The drive shaft of a panel-mounted switch leaves the frame at the right, where a removable handle turns it. The plate at this end carries the shaft and limits its travel. Positions are from the shaft's axis.

- Shaft: 12 mm, turning 95 degrees.
- Stop: an arm on the shaft, inside the plate, carries a 10 mm pin at 24 mm radius. The pin points through the plate and travels from 47.5 degrees below straight back to 47.5 degrees above.
- Load: a hand may pull 250 N on the 180 mm handle at either end of travel, so 45 N m.
- Frame: four M6 tie rods, 9 mm in front and behind, 86 mm above and below, clamp the plate between the mounting feet and an insulating barrier 36 mm deep and 196 mm high.
- The mounting panel is 37 mm behind the axis.
- Dry indoor cabinet. One per switch, 10,000 a year.

All the force of an over-pulled handle ends here: 45 N m / 0.024 m = 1.9 kN from the stop pin. On a 10 mm pin and 2 mm of plate that is 94 MPa of bearing pressure. S355 yields at 355 MPa, which leaves a margin for a handle thrown hard against its stop.

The plate is flat, so one compound die pierces, slots and blanks it; zinc keeps off rust. It follows the barrier's 36 x 196 mm, except for cut front corners and an ear at the back that makes room for the slot. The slot is 10.6 mm wide, so the pin rubs only at its ends, and its arc is 93.6 degrees because the pin's 0.3 mm play at each end adds the rest of the 95.

Each end of the slot pushes into the main body of the plate. The ear only has to close the slot, with 4.7 mm of steel at its narrowest. It stops 34 mm behind the axis, 3 mm short of the panel. The shaft turns in a 12.2 mm hole.

The part in FreeCAD (millimetres):

```python
"""Stop plate."""

import math
import FreeCAD as App
import Part
from FreeCAD import Vector

SIDES = (-1, 1)
M6_HOLE = 6.6
PLAY = 0.2  # the shaft in its punched hole
FRAME_D = 36
FRAME_H = 196
ROD_Y = 9
ROD_Z = 86
ROD_PAIR = [(s * ROD_Y, 0) for s in SIDES]
RODS = [(u, v) for v in (ROD_Z, -ROD_Z) for u, _ in ROD_PAIR]
SIDE_T, SIDE_CHAMFER = 2, 7
SIDE_HALF = [(FRAME_D / 2, FRAME_H / 2, 2), (SIDE_CHAMFER - FRAME_D / 2, FRAME_H / 2, 2), (-FRAME_D / 2, FRAME_H / 2 - SIDE_CHAMFER, 2)]
SIDE_PLATE = SIDE_HALF + [(u, -v, r) for u, v, r in reversed(SIDE_HALF)]
EAR_HALF = [(34, 16, 10), (FRAME_D / 2, 34, 5)]
STOP_PLATE = SIDE_PLATE + [(u, -v, r) for u, v, r in reversed(EAR_HALF)] + EAR_HALF  # the right side plate has an ear for the stop slot
SHAFT_D = 12
END_PLAY = 0.3
THROW = 95
STOP_L = 24
STOP_PIN_D = 10
STOP_SLOT = STOP_PIN_D + 2 * END_PLAY
STOP_ARC = THROW - 2 * math.degrees(END_PLAY / STOP_L)


def profile(corners):
    """A face from (u, v, radius) corners."""
    points = [Vector(u, v, 0) for u, v, _ in corners]
    arcs = []
    for i, (_, _, radius) in enumerate(corners):
        corner = points[i]
        back = (points[i - 1] - corner).normalize()
        ahead = (points[(i + 1) % len(points)] - corner).normalize()
        half = back.getAngle(ahead) / 2
        setback = radius / math.tan(half)
        middle = (back + ahead).normalize() * (radius / math.sin(half) - radius)
        arcs.append((corner + back * setback, corner + middle, corner + ahead * setback))
    edges = []
    for i, arc in enumerate(arcs):
        edges.append(Part.LineSegment(arcs[i - 1][2], arc[0]).toShape())
        edges.append(Part.Arc(*arc).toShape())
    return Part.Face(Part.Wire(edges))


def make_side_plate(outline=SIDE_PLATE):
    plate = profile(outline).extrude(Vector(0, 0, SIDE_T))
    holes = [Part.makeCylinder((SHAFT_D + PLAY) / 2, SIDE_T)]
    holes += [Part.makeCylinder(M6_HOLE / 2, SIDE_T, Vector(u, v, 0)) for u, v in RODS]
    return plate.cut(holes)


def make_stop_slot():
    inner = Vector(STOP_L - STOP_SLOT / 2, 0, 0)
    outer = Vector(STOP_L + STOP_SLOT / 2, 0, 0)
    low = App.Rotation(Vector(0, 0, 1), -STOP_ARC / 2)
    high = App.Rotation(Vector(0, 0, 1), STOP_ARC / 2)
    low_tip = low.multVec(Vector(STOP_L, -STOP_SLOT / 2, 0))
    high_tip = high.multVec(Vector(STOP_L, STOP_SLOT / 2, 0))
    wire = Part.Wire([
        Part.Arc(low.multVec(outer), outer, high.multVec(outer)).toShape(),
        Part.Arc(high.multVec(outer), high_tip, high.multVec(inner)).toShape(),
        Part.Arc(high.multVec(inner), inner, low.multVec(inner)).toShape(),
        Part.Arc(low.multVec(inner), low_tip, low.multVec(outer)).toShape(),
    ])
    return Part.Face(wire).extrude(Vector(0, 0, SIDE_T))


result = make_side_plate(STOP_PLATE).cut(make_stop_slot())
Part.show(result)
```
